Behind the main brush of a robot vacuum cleaner, the gap between the brush guard and the floor has to be closed. Otherwise air leaks in there and dirt escapes to the rear.

Take the brush's axis as datum. The floor is 19.3 below it and the guard's flat underside 15.3 below. The guard's mouth is 151 wide and its rear edge lies 14.5 behind the axis; the underside goes on to 27 behind. The brush's blades sweep R19.2, its free bristles R20.2, and both move rearward at the floor. They throw the dirt against your part, which should send it up into the mouth.

It meets hard floors, rugs and 20 mm door sills, damp at times. Quantity: 60,000 a year.

The section is the same along the whole mouth, so I extrude it and cut it to 150 mm. EPDM stays supple, stands damp floors and gives way when it meets a sill.

A flat foot, 1 mm thick and about 6 mm wide, is bonded to the guard's underside, just behind the mouth. From its front edge a blade about 0.9 mm thick slopes down and forward at 45°. Its tip ends 0.05 mm above a hard floor, which closes the 4 mm gap without steady rubbing.

The slope faces the brush, so dirt swept rearward runs up it into the mouth. The nearest point to the axis is the blade's upper root, at R20.9: that leaves 1.7 mm to the brush's blades and 0.7 mm to the free bristles.

The part in CadQuery (millimetres):

```python
"""Guard lip. X runs along the mouth, Y forward, Z up; the origin is level with the guard's underside, 5 behind the brush's axis and 15.3 below it, at mid-length."""

import cadquery as cq

ROLLER_L = 150

LIP_SECTION = [(-15.5, 0), (-9.3, 0), (-6, -3.35), (-6.6, -3.95), (-9.6, -1), (-15.5, -1)]

lip = cq.Workplane("YZ").polyline(LIP_SECTION).close().extrude(ROLLER_L / 2, both=True)

result = lip
```
